A removable lid, one a year, covers a 400 x 490 mm opening in the flat top of a boat's deck, in sun and spray, and squeezes a foam seal round the opening from 6 to 4 mm. From the opening's middle, the flat top ends 230 mm aft, where its middle 500 mm falls at 23 degrees, and 280 mm to each side, where it falls at 41 degrees; it rises 226 mm forward, and a separate thin apron lapped on the lid covers that slope. Four latches 20 mm wide, at -83 and 106 mm on both sides, each pull 60 N, 41 degrees downward, on a hook held by two M3 screws 265.5 and 257.5 mm from the centre line, which end in a tapped aluminium plate of 16 x 290 x 3 mm under each side of the lid, and a tube frame of 390 x 480 mm taped underneath keeps the lid flat.

The lid has to survive knocks and students' hands, so it is 3 mm polycarbonate. One sheet with single bends needs no mould: a laser roughs out the blank, it is bent hot, and a router then cuts every edge clean.

The flat part lies 4 mm above the deck. Skirts turn down 41 degrees along both sides and a flap 23 degrees aft, each parallel to the deck below, so spray does not hit the seal directly. Over the skirts the lid is 591 mm wide. The forward edge stays flat for the apron.

Each skirt has two notches, 26 mm wide at the bend and flared toward the edge, so they stay 3 mm clear of a latch on each side. At the notch's root, though, the latch's wire loop would overlap a square upper edge, by 0.1 mm and by 0.5 mm when the lid is 30 K warmer. So a 45 degree cutter bevels that edge by 1.6 mm, round into the root's corners, where the loop's legs lie. This leaves the loop 0.8 mm, and 0.4 mm in the heat.

The hook screws pass 5 mm holes. Between holes 531 mm apart, polycarbonate grows about 0.07 mm per metre and kelvin: 1.1 mm over 30 K, half at each side. The 1 mm of play takes that and lets the hooks be adjusted.

The part in CadQuery (millimetres):

```python
"""Hatch. Polycarbonate, bent hot and then routed all round.

x runs forward from a point 745 mm aft of the opening's middle, y to port, and z up from the underside of the flat part.
"""

import math
import cadquery as cq

SIDES = (1, -1)  # port, starboard


def sin(angle):
    return math.sin(math.radians(angle))


def cos(angle):
    return math.cos(math.radians(angle))


def tan(angle):
    return math.tan(math.radians(angle))


SKIN = 2.5
NOTCH = 332
DECK_TOP = 80
KNUCKLE = (347, 22)
SHOULDER = 41
RAMP = 23
CROWN_R = 20
LIDAR_X, PYRAMID_TOP, PYRAMID_HALF = 1150, 157, 56
PYRAMID_AFT = 32
PYRAMID_R = 30
PYRAMID_FOOT = LIDAR_X - PYRAMID_HALF - (PYRAMID_TOP - DECK_TOP) / tan(PYRAMID_AFT)
LID_T, LID_GAP, SKIRT_GAP, LID_CORNER, LID_ROOT = 3, 4, 2, 5, 1.5  # between its flaps the lid is trimmed just past the start of each bend
LID_Z = DECK_TOP + LID_GAP
LID_AFT = NOTCH + (DECK_TOP - SKIN) / tan(RAMP) + CROWN_R * tan(RAMP / 2)
LID_FORE = PYRAMID_FOOT - PYRAMID_R * tan(PYRAMID_AFT / 2)
SKIRT_R, SKIRT_REACH, SKIRT_X = 6, 19, (526, 954)
LID_HALF = KNUCKLE[0] - (LID_Z - KNUCKLE[1]) / tan(SHOULDER) + SKIRT_GAP / sin(SHOULDER) - SKIRT_R * tan(SHOULDER / 2)
AFT_FLAP = (228, 14)
BLANK_LEGS = (21, 7)  # of the skirts and the after flap, as bent and before they are routed
LATCH_X, LATCH_NOTCH = (662, 851), (13, 9, 50)  # the notch's half-width, how far it runs straight, its half-width at the edge
LATCH_BEVEL = 1.6  # round the notch's root, clear of the latch's wire; measured from the flat top
KEEPER_SCREWS = (11, 19)
LID_HOLE = 5  # for M3: 1 of play each way, shared by the setting of the hooks and the lid's growth
LID_HOLES = [(x, side * (LID_HALF - screw)) for side in SIDES for x in LATCH_X for screw in KEEPER_SCREWS]


def lid_corners():
    """The routed edge, seen from above, with the skirts notched for the latches."""
    half, straight, mouth = LATCH_NOTCH
    aft, edge, skirt = LID_AFT - LID_ROOT, LID_HALF + LID_ROOT, LID_HALF + SKIRT_REACH
    notch = lambda x: [(x - mouth, skirt), (x - half, edge + straight), (x - half, edge), (x + half, edge), (x + half, edge + straight), (x + mouth, skirt)]
    side = [(LID_AFT - AFT_FLAP[1], AFT_FLAP[0]), (aft, AFT_FLAP[0]), (aft, LID_HALF - 4 * LID_ROOT), (SKIRT_X[0], skirt), *notch(LATCH_X[0]), *notch(LATCH_X[1]),
            (SKIRT_X[1], skirt), (LID_FORE, LID_HALF - 4 * LID_ROOT)]
    return [(x, -y) for x, y in side] + [(x, y) for x, y in reversed(side)]


def flap(length, angle, radius, leg):
    """A bend down about x, with y outward, and the leg beyond it."""
    def on_bend(r, a):
        return (r * sin(a), r * cos(a) - radius)

    def on_leg(r):
        y, z = on_bend(r, angle)
        return (y + leg * cos(angle), z - leg * sin(angle))

    outer = radius + LID_T
    return (
        cq.Workplane("YZ")
        .moveTo(0, 0)
        .threePointArc(on_bend(radius, angle / 2), on_bend(radius, angle))
        .lineTo(*on_leg(radius))
        .lineTo(*on_leg(outer))
        .lineTo(*on_bend(outer, angle))
        .threePointArc(on_bend(outer, angle / 2), (0, LID_T))
        .close()
        .extrude(length / 2, both=True)
    )


def root_bevel():
    """What a 45 degree cutter takes as it runs round a notch's root. Its origin is as far out from the root as from the notch's sides."""
    def section(grow):
        width = 2 * (LATCH_NOTCH[0] + grow)
        return cq.Sketch().rect(width, width).vertices().fillet(LID_CORNER + grow).reset()

    return (
        cq.Workplane("XY", origin=(0, 0, LID_T - 2 * LATCH_BEVEL))
        .placeSketch(section(-LATCH_BEVEL), section(2 * LATCH_BEVEL).moved(cq.Location((0, 0, 3 * LATCH_BEVEL))))
        .loft(ruled=True)
    )


# The flat middle of the lid's blank, with stock along its forward edge
length = LID_FORE + LID_T - LID_AFT
lid = cq.Workplane("XY").box(length, 2 * LID_HALF, LID_T, centered=(False, True, False)).translate((LID_AFT, 0, 0))

# Each edge that is turned down
skirt = flap(length, SHOULDER, SKIRT_R, BLANK_LEGS[0]).translate((LID_AFT + length / 2, LID_HALF, 0))
aft_flap = flap(2 * LID_HALF, RAMP, CROWN_R + LID_GAP, BLANK_LEGS[1]).rotate((0, 0, 0), (0, 0, 1), 90).translate((LID_AFT, 0, 0))
lid = lid.union(skirt).union(skirt.mirror("XZ")).union(aft_flap)

corners = lid_corners()
routed = cq.Sketch().polygon(corners + corners[:1]).vertices().fillet(LID_CORNER).reset()
lid = lid.intersect(cq.Workplane("XY").placeSketch(routed).extrude(DECK_TOP, both=True))

lid = lid.cut(cq.Workplane("XY").pushPoints(LID_HOLES).circle(LID_HOLE / 2).extrude(LID_T))

bevel = root_bevel()
for side in SIDES:
    for x in LATCH_X:
        lid = lid.cut(bevel.translate((x, side * (LID_HALF + LID_ROOT + LATCH_NOTCH[0]), 0)))

result = lid
```
